Design the fixed ring of a crossed roller bearing at the output of a robot gear. Measure from its output end, which no feature may pass, since a driven link turns 1 mm beyond. Thirty rollers, 5 mm in diameter and 4.8 mm long, lean 45 degrees in turn on a 62 mm circle at 10.5 mm; the inner ring's rim is 61 mm across, and has a notch through which the rollers go in, closed afterwards by a plug. A 70 mm shaft seal, 5 mm wide, sits flush with the output end. At 17 mm the ring meets a housing 85 mm across with a 73 H7 bore, chamfered at its mouth by 0.6 mm radially and 1.2 mm axially, and sixteen M3 threads on a 79 mm circle; the joint must hold grease with an O-ring of 71 × 1. A flexing cup, 62 mm across, turns beyond that joint. The whole must pass an 86 mm bore. The worst roller presses with 1.2 kN. Yearly need: 5,000.

The rollers set the material: 1.2 kN on 3.6 mm of flank is about 2,200 MPa, so the ring is 100Cr6, forged, turned and drilled, hardened through and ground. It is one piece, which leaves no joint across the raceway.

The raceway is a 90 degree V in a 63 mm bore, with a 1 mm relief at its apex for grease and for the grinding wheel's edge. The screws pass through 3.4 mm holes. Their heads, 3 mm high, sit on a shoulder 3.5 mm back from the output end, so they stay 0.5 mm inside it. The collar left around the seal is 72.8 mm across.

A pilot of 72.98 mm, 4.5 mm high, centres the housing. Its groove is 71.5 mm at the bottom, which leaves 0.75 mm for the 1 mm cord, a squeeze of a quarter. The pilot's 68 mm bore leaves the cup 3 mm of free room all round.

The part in CadQuery (millimetres):

```python
"""Outer ring."""

import math
import cadquery as cq

EDGE = 0.3  # broken edges
LEAD = 0.5  # lead-in chamfers
ROOT = 0.5  # radius in inside corners
FIT = 0.02  # play of a pilot, taken off the shaft
CSK = 0.3  # a hole's mouth is this much wider than the hole
BODY_D = 85
ROOM_D = 73
BODY_PCD, BODY_SCREWS = 79, 16
BODY_SCREW = (3, 20)  # thread and length
RACE_D = 62  # circle of the rollers
RACE_Z = 11.5  # over the driven link's face, so 10.5 over this ring's output end
ROLLER_D = 5
VEE = ROLLER_D / math.sqrt(2)  # from the rollers' circle to the apex of each 90 degree groove
RACE_GAP = 0.5  # from the rollers' circle to each ring's land
RELIEF_W, RELIEF_H = 1, 0.4  # grease and grinding groove in the apex, and its depth past it
HUB_H = 18  # from the driven link's face to the joint with the housing
RING_Z = 1  # from the driven link's face to this ring's output end, which is z = 0 here; so the link clears the seal
RING_H = HUB_H - RING_Z
COLLAR_D, COLLAR_H = 72.8, 3.5
RING_BORE = RACE_D + 2 * RACE_GAP
RING_PILOT_D, RING_PILOT_BORE, RING_TOP = ROOM_D - FIT, 68, RING_H + 4.5
JOINT_GROOVE_D, JOINT_GROOVE_W, JOINT_GROOVE_Z = 71.5, 1.5, 2.2  # its middle lies so far over the joint face
SEAL_OD, SEAL_W = 70, 5  # shaft seal 58 x 70 x 5, in an H8 bore
CLEARANCE = {3: 3.4, 6: 6.4}


def half_section(*corners):
    """Sketch of a turned shape from (diameter, height) corners."""
    return cq.Workplane("XZ").polyline([(d / 2, z) for d, z in corners]).close()


def rims(body, *corners):
    """The circular edges about the axis at these (diameter, height) corners."""
    return body.edges("%CIRCLE").filter(
        lambda e: any(abs(2 * e.radius() - d) < 1e-4 and abs(e.Center().z - z) < 1e-4 for d, z in corners)
    )


def vee(land_d, z, way):
    """Corners of a raceway in a land, from below upward; way is 1 in the outer ring and -1 in the inner ring."""
    mouth = VEE - RACE_GAP
    neck_d = RACE_D + way * (2 * VEE - RELIEF_W)
    floor_d = RACE_D + way * 2 * (VEE + RELIEF_H)
    low, high = z - RELIEF_W / 2, z + RELIEF_W / 2
    return [(land_d, z - mouth), (neck_d, low), (floor_d, low), (floor_d, high), (neck_d, high), (land_d, z + mouth)]


low, high = (RING_H + JOINT_GROOVE_Z + side * JOINT_GROOVE_W / 2 for side in (-1, 1))
ring = half_section(
    (SEAL_OD, 0), (COLLAR_D, 0), (COLLAR_D, COLLAR_H), (BODY_D, COLLAR_H), (BODY_D, RING_H), (RING_PILOT_D, RING_H),
    (RING_PILOT_D, low), (JOINT_GROOVE_D, low), (JOINT_GROOVE_D, high), (RING_PILOT_D, high), (RING_PILOT_D, RING_TOP),
    (RING_PILOT_BORE, RING_TOP), (RING_PILOT_BORE, RING_H), (RING_BORE, RING_H),
    *vee(RING_BORE, RACE_Z - RING_Z, 1)[::-1], (RING_BORE, SEAL_W), (SEAL_OD, SEAL_W),
).revolve(360, (0, 0, 0), (0, 1, 0))
ring = rims(ring, (SEAL_OD, 0), (COLLAR_D, 0), (BODY_D, COLLAR_H), (BODY_D, RING_H), (RING_BORE, RING_H)).chamfer(EDGE)
ring = rims(ring, (RING_PILOT_D, RING_TOP)).chamfer(LEAD)
ring = rims(
    ring, (COLLAR_D, COLLAR_H), (SEAL_OD, SEAL_W), (RING_PILOT_D, RING_H), (RING_PILOT_BORE, RING_H)
).fillet(ROOT)
ring = (
    ring.copyWorkplane(cq.Workplane("XY", origin=(0, 0, RING_H)))
    .polarArray(BODY_PCD / 2, 0, 360, BODY_SCREWS)
    .cskHole(CLEARANCE[BODY_SCREW[0]], CLEARANCE[BODY_SCREW[0]] + CSK, 90, RING_H - COLLAR_H)
)

result = ring
```
